Front half of the drive housing of a welding positioner. Datum: the turning axis; depths run back from the work's mounting face.

- A faceplate turns in front, its back reaching to 48 mm deep
- Reducer: 160 mm pilot, 190 mm flange seated at 75 mm deep from behind, eight 9 mm holes on a 176 mm circle; it carries the work
- A rear cover with the spur gears joins at 131 mm deep; gears and oil share the room inside
- Column top 250 mm below the axis, with 13 mm holes at X = ±96 mm, 70 mm deep
- Load: half of 300 kg, 1,100 N m peak
- Must be filled and drained without opening
- Weld spatter and dust; 200 a year

The case is an oil-tight box with a thick foot, which suits grey iron, sand cast on a core. Its sides and top are drafted away from the rear joint, and the foot is flat.

The reducer goes in from behind: a 196 mm bore clears its flange, a faced seat at 75 mm takes eight M8 threads, and a 160 mm bore centres it. The front ends at 53 mm, which leaves 5 mm to the faceplate's hub.

The outline is 240 mm wide and swells to a 125 mm radius round the axis, so the wall stays 11 mm beside the 228 mm room. Below the oil room I leave 34 mm of iron. The M12 threads are 23 mm deep, and their drilled holes end about 7 mm short of the oil.

A filler enters at an upper corner, and a drain sits low in front. Shallow notches at the joint let a lever part the sealed halves.

The part in build123d (millimetres):

```python
"""Head case."""

import math
from functools import cache
from build123d import *

def polar(radius, angle):
    return radius * math.cos(math.radians(angle)), radius * math.sin(math.radians(angle))


def circle_of(count, pitch_d, first=0):
    return [polar(pitch_d / 2, first + 360 * k / count) for k in range(count)]


def corners(x, y, at=(0, 0)):
    return [(at[0] + i * x, at[1] + j * y) for i, j in ((1, 1), (-1, 1), (-1, -1), (1, -1))]


def oblong(width, height, radius=0, at=(0, 0)):
    return [(*p, radius) if radius else p for p in corners(width / 2, height / 2, at)]


DRAFT = 1
LEAD_IN = 0.8
PITCH = {3: 0.5, 4: 0.7, 5: 0.8, 6: 1, 8: 1.25, 10: 1.5, 12: 1.75, 16: 2}
DOWEL = (6, 12, 6)
PLUG_D = 10
HEAD_OUTLINE, HEAD_BULGE = [(-120, -250), (120, -250), (120, 128, 40), (-120, 128, 40)], 125
HEAD_FRONT = -53
HEAD_SPLIT = -131
STOCK_FOOT = -250
HEAD_SCREWS, HEAD_DOWELS = [*corners(108, 66), (65, 115), (-65, 115), (50, -232), (-50, -232)], [(90, 98), (0, -232)]
PRY_DEPTH = 8
PRY_NOTCHES = [oblong(30, 26, 6, (130, -200)), oblong(30, 26, 6, (-130, -200)), [(115, 101, 6), (131, 117, 6), (109, 139, 6), (93, 123, 6)]]
HEAD_FILLER = Plane((-108, 116, -100), z_dir=(-1, 1, 0))
HEAD_DRAIN = (0, -208)
REDUCER_SCREWS = circle_of(8, 176, 22.5)
REDUCER_SEAT = -75
BEAM_ENDS = (-20, 1645)
COLUMN = 160
COLUMN_T = 20
COLUMN_SCREWS = corners(96, 50)
ORIGIN = [(0, 0)]


def outline(points):
    """A sketch through (x, y) corners; a third number rounds the corner."""
    runs = []
    for before, here, after in zip([points[-1], *points], points, [*points[1:], points[0]]):
        corner = Vector(here[:2])
        if len(here) == 2:
            runs.append([corner])
            continue
        a, b = ((Vector(p[:2]) - corner).normalized() for p in (before, after))
        half = math.acos(a.dot(b)) / 2
        leg, crown = here[2] / math.tan(half), here[2] / math.sin(half) - here[2]
        runs.append([corner + a * leg, corner + (a + b).normalized() * crown, corner + b * leg])
    return joined(runs)


def joined(runs):
    """A sketch of corners (one point) and arcs (three points), joined by straight lines."""
    edges = []
    for run, after in zip(runs, [*runs[1:], runs[0]]):
        if len(run) == 3:
            edges.append(Edge.make_three_point_arc(*run))
        if (Vector(run[-1]) - Vector(after[0])).length > 1e-6:
            edges.append(Edge.make_line(run[-1], after[0]))
    face = Face(Wire(edges))
    return face if face.normal_at().Z > 0 else joined([run[::-1] for run in runs[::-1]])


def pad(shape, start, end, on=Plane.XY, taper=0, mode=Mode.ADD):
    """Extrudes a sketch or outline between two levels; with a taper it narrows toward the end."""
    prism = extrude(shape if isinstance(shape, Face) else outline(shape), abs(end - start), taper=taper, mode=Mode.PRIVATE)
    return add(on.offset(start) * (prism if end > start else prism.mirror(Plane.XY)), mode=mode)


def pocket(shape, start, end, on=Plane.XY, taper=0):
    pad(shape, start, end, on, taper, Mode.SUBTRACT)


def bevelled(shape, start, end, bevel):
    """A drafted pad whose far edges are chamfered."""
    rise = math.copysign(bevel, end - start)
    prism = pad(shape, start, end - rise, taper=DRAFT)
    if bevel:
        extrude(prism.faces().sort_by(Axis.Z)[-1 if rise > 0 else 0], bevel, taper=45)


def spun(profile, at=ORIGIN, on=Plane.XY, mode=Mode.ADD):
    """Revolves a (radius, level) profile about the normal at each place."""
    face = Plane.XZ * (profile if isinstance(profile, Face) else outline(profile))
    solid = revolve(face, Axis.Z, mode=Mode.PRIVATE)
    add([solid.moved(on.location * Pos(*p)) for p in at], mode=mode)


def boss(d, start, end, at=ORIGIN, on=Plane.XY, taper=0, mode=Mode.ADD):
    spun([(0, start), (d / 2, start), (d / 2 - abs(end - start) * math.tan(math.radians(taper)), end), (0, end)], at, on, mode)


def bore(d, start, end, at=ORIGIN, on=Plane.XY, taper=0):
    boss(d, start, end, at, on, taper, Mode.SUBTRACT)


def tapped(d, start, end, at=ORIGIN, on=Plane.XY):
    """Blind threads, with the core hole and the drill's point beyond them."""
    way, core = math.copysign(1, end - start), (d - PITCH[d]) / 2
    floor = end + way * 2.5 * PITCH[d]
    spun([(0, start), (d / 2, start), (d / 2, end), (core, end), (core, floor), (0, floor + way * core * math.tan(math.radians(20)))], at, on, Mode.SUBTRACT)


def dowel_holes(face, way, at, on=Plane.XY, pin=DOWEL):
    """Reamed holes for a dowel's part on one side of a joint, with the drill's run-out beyond them."""
    end, r = face + pin[1] * (way > 0) - pin[2], pin[0] / 2
    spun([(0, face), (r, face), (r, end), (r - 0.1, end), (r - 0.1, end + way), (0, end + way * (1 + 0.35 * r))], at, on, Mode.SUBTRACT)


def drilled(d, depth, on):
    """A hole that is drilled against a plane's normal, with the drill's point beyond its depth."""
    spun([(0, 2), (d / 2, 2), (d / 2, -depth), (0, -depth - 0.3 * d)], ORIGIN, on, Mode.SUBTRACT)


def fit_bore(d, mouth, end, at=ORIGIN, on=Plane.XY):
    """The seat of a bearing, sleeve or seal, with a lead-in at its mouth."""
    lead = math.copysign(LEAD_IN, end - mouth)
    spun([(0, mouth), (d / 2 + LEAD_IN, mouth), (d / 2, mouth + lead), (d / 2, end), (0, end)], at, on, Mode.SUBTRACT)


def around(at, places):
    return [(at[0] + x, at[1] + y) for x, y in places]


UNDERSIDE = Plane((0, STOCK_FOOT, 0), x_dir=(1, 0, 0), z_dir=(0, -1, 0))  # points are (x, z)
HEAD_COLUMN_Z = BEAM_ENDS[0] - COLUMN_T - COLUMN / 2
HEAD_FEET = around((0, HEAD_COLUMN_Z), COLUMN_SCREWS)


def head_body(end, bevel=0):
    """One half of the headstock, drafted away from the joint; the foot is flat."""
    for shape in (outline([(x, y - 6 * (y == STOCK_FOOT), *r) for x, y, *r in HEAD_OUTLINE]), Face(Wire.make_circle(HEAD_BULGE))):
        bevelled(shape, HEAD_SPLIT, end, bevel)


@cache
def head_case_casting():
    with BuildPart() as piece:
        head_body(HEAD_FRONT)
        split(bisect_by=UNDERSIDE, keep=Keep.BOTTOM)
        bore(228, HEAD_SPLIT, REDUCER_SEAT - 3, taper=2)
        bore(154, REDUCER_SEAT - 3, HEAD_FRONT, taper=2)
        pocket(oblong(216, 92, 16, (0, -170)), HEAD_SPLIT, HEAD_FRONT - 10, taper=2)
    return piece.part


with BuildPart() as piece:
    add(head_case_casting())
    bore(196, HEAD_SPLIT, REDUCER_SEAT)
    fit_bore(160, REDUCER_SEAT, HEAD_FRONT)
    for notch in PRY_NOTCHES:
        pocket(notch, HEAD_SPLIT, HEAD_SPLIT + PRY_DEPTH)
    bore(PLUG_D, 1, -10, on=HEAD_FILLER)
    drilled(PLUG_D - 1, 48, HEAD_FILLER)
    bore(PLUG_D, HEAD_FRONT - 10, HEAD_FRONT, [HEAD_DRAIN])
    tapped(8, REDUCER_SEAT, REDUCER_SEAT + 15.5, REDUCER_SCREWS)
    tapped(8, HEAD_SPLIT, HEAD_SPLIT + 17, HEAD_SCREWS)
    dowel_holes(HEAD_SPLIT, 1, HEAD_DOWELS)
    tapped(12, 0, -23, HEAD_FEET[:2], UNDERSIDE)

result = piece.part
```
